Electricians' hands slip on hard plastic, above all when damp. Design the soft layer that goes on a rigid PVC plier handle, under the palm or fingers. Each tool has two, so 100,000 a year.

Positions are from the pivot, with the handle toward −y and x measured outward from the closing plane. The handle is bowed and about 13 mm wide; its back lies at x = 21, 26 and 21 at y = −41, −74 and −107. A recess 1.2 mm deep covers its outer half from about y = −30, and all of its end from about y = −105. The finished end is at y = −116.5.

Two slots, 4 × 1.2 mm, at x = 14.3, y = −109, run from the recess down to a live steel core, one on each face. They must be closed for a 10,000 V test. The hand squeezes with 580 N. The layer must not peel, and should meet the hard plastic flush at its border.

Friction and a sealed pair of slots are the two jobs, and one soft moulding does both. I use TPU, injected as a second shot onto the PVC, so that it bonds across the whole recess and needs no separate fixing.

The layer fills the 1.2 mm recess and ends against its step, flush with the hard plastic, so there is no thin lip to lift. It wraps the whole end of the handle, which also ties it on.

The melt runs into both slots down to the steel and leaves over 3 mm of plastic above it. The gate sits at the end of the handle, next to the slots, so that they fill early. Whether they hold 10,000 V has to be tested.

Thirteen cross ribs at 6 mm pitch run along the back. They stand only 0.3 mm proud, enough to give the hand an edge along the handle, and their sides are drafted 2° to leave the mould.

The model, in CadQuery:

```python
"""Grip cushion."""

import math
import cadquery as cq

SHOULDER = 18  # angle of the shoulder where the steel core's neck begins
FAR = 150  # beyond any piece
HEAD_T = 10.5
JAW_W = 12
NECK_X = 2.8
FACE = HEAD_T / 2
HEEL_Y = JAW_W * math.tan(math.radians(SHOULDER))
NECK_BACK = [(JAW_W, -HEEL_Y), (JAW_W, -12), (17, -22)]  # the milled outer side of the steel core's neck
FORGE_DRAFT, MOULD_DRAFT = 6, 2
SHANK = [(-1, 0, 14, 9.5), (-14, 1.4, 13.6, 7.5), (-28, 5.5, 14.6, 5.4), (-43, 10.3, 18.6, 4.9), (-59, 14.7, 22.1, 4.3), (-75, 15.8, 22.6, 3.6),
         (-91, 13.8, 20.4, 3), (-107, 11.5, 17.5, 2.5)]
SHANK_END = [SHANK[-1], (-110, 11.7, 16.5, 2), (-111.5, 12.7, 15, 1)]
BARBS = [(19, -76, 4.4), (18.2, -83, 4.1), (17.1, -90, 3.8), (16, -97, 3.4)]  # x, y, height: forged on both faces, they key the grip on
BARB_W, BARB_L, BARB_R = 5, 3.5, 1
GRIP = [(-24, 2.3, 16, 7.7), (-41, 7.3, 21, 7.7), (-58, 12, 25, 7.5), (-74, 13.2, 26, 7.1), (-91, 11, 24, 6.6), (-107, 8.7, 21.2, 6.2)]  # heights
GRIP_END = [GRIP[-1], (-111, 8.3, 20.5, 5.9), (-114, 8.3, 18.8, 5.1), (-115.8, 9, 16.6, 3.8), (-116.5, 10.3, 14.6, 2.2)]
GUARD_H = 13
CUSHION_T = 1.2
BORDER = [(21, -28.5), (16, -32), (14, -39), (15.5, -50), (18.5, -60), (21.5, -72), (21, -84), (17, -96), (12.5, -104)]
BORDER_END = [(11, -105), (5, -104.5)]
STEADY_AT, STEADY_W, STEADY_L = (14.3, -109), 4, 1.2  # two pins centre the shank's end in the first shot; the cushion plugs their holes
RIBS, RIB_FIRST, RIB_PITCH = 13, 12, 6
RIB = [(-1.8, -9, -0.4, 4.8), (0, -9, 0.3, 5.5), (1.8, -9, -0.4, 4.8)]  # sections, from the grip's back


def handle(draft, *runs, full=2):
    """A smooth bar through runs of rounded sections whose sides lean in from the parting plane. The more full, the squarer."""
    bar = cq.Workplane()
    for rows in runs:
        sections = []
        for y, x0, x1, height in rows:
            top = height / (1 - 0.25 ** full)
            lean = top * math.tan(math.radians(draft))
            section = (
                cq.Workplane("XZ", origin=(0, y, 0))
                .moveTo(x0, 0)
                .bezier([(x0 + lean, top)] * full + [(x1 - lean, top)] * full + [(x1, 0)], includeCurrent=True)
                .bezier([(x1 - lean, -top)] * full + [(x0 + lean, -top)] * full + [(x0, 0)], includeCurrent=True)
                .wire()
            )
            sections.append(section.val())
        bar = bar.union(cq.Workplane(obj=cq.Solid.makeLoft(sections)))
    return bar


def forged_shank():
    """The bowed bar with its barbs."""
    body = handle(FORGE_DRAFT, SHANK, SHANK_END)
    for x, y, height in BARBS:
        barb = (
            cq.Workplane()
            .moveTo(x, y)
            .slot2D(BARB_W, BARB_L)
            .extrude(height, taper=FORGE_DRAFT)
            .faces(">Z")
            .edges()
            .fillet(BARB_R)
        )
        body = body.union(barb.mirror("XY", union=True))
    return body


def shank():
    """As forged, but for the faces and sides of its neck."""
    outline = [(NECK_X, -HEEL_Y), *NECK_BACK, (FAR, -FAR), (NECK_X, -FAR)]
    return forged_shank().intersect(cq.Workplane().polyline(outline).close().extrude(FACE, both=True))


def cushion_room():
    """All that lies beyond the cushion's border and outside the hard core, and the holes of the steadying pins."""
    core = [[(y + CUSHION_T * (y < GRIP[-1][0]), x0 + CUSHION_T, x1 - CUSHION_T, height - CUSHION_T) for y, x0, x1, height in rows] for rows in (GRIP, GRIP_END)]
    pins = (
        cq.Workplane()
        .moveTo(*STEADY_AT)
        .slot2D(STEADY_W, STEADY_L)
        .extrude(GUARD_H / 2, taper=-MOULD_DRAFT)
        .mirror("XY", union=True)
    )
    return (
        cq.Workplane()
        .moveTo(*BORDER[0])
        .spline(BORDER[1:], includeCurrent=True)
        .polyline([*BORDER_END, (0, -FAR), (FAR, -FAR)], includeCurrent=True)
        .close()
        .extrude(GUARD_H, both=True)
        .cut(handle(MOULD_DRAFT, *core))
        .union(pins)
    )


def second_shot():
    """The outer form of the finished grip, behind its guard."""
    body = handle(MOULD_DRAFT, GRIP, GRIP_END)
    longest = sorted(body.edges().vals(), key=lambda e: e.Length())[-2:]
    back = max(longest, key=lambda e: e.Center().x)
    spots = [(RIB_FIRST + k * RIB_PITCH) / back.Length() for k in range(RIBS)]
    rib = handle(MOULD_DRAFT, RIB).val()
    ribs = []
    for t in spots:
        along = back.tangentAt(t)
        plane = cq.Plane(back.positionAt(t), cq.Vector(-along.y, along.x, 0), cq.Vector(0, 0, 1))
        ribs.append(rib.moved(cq.Location(plane)))
    return body.union(cq.Workplane().newObject(ribs))


result = second_shot().intersect(cushion_room()).cut(shank())
```
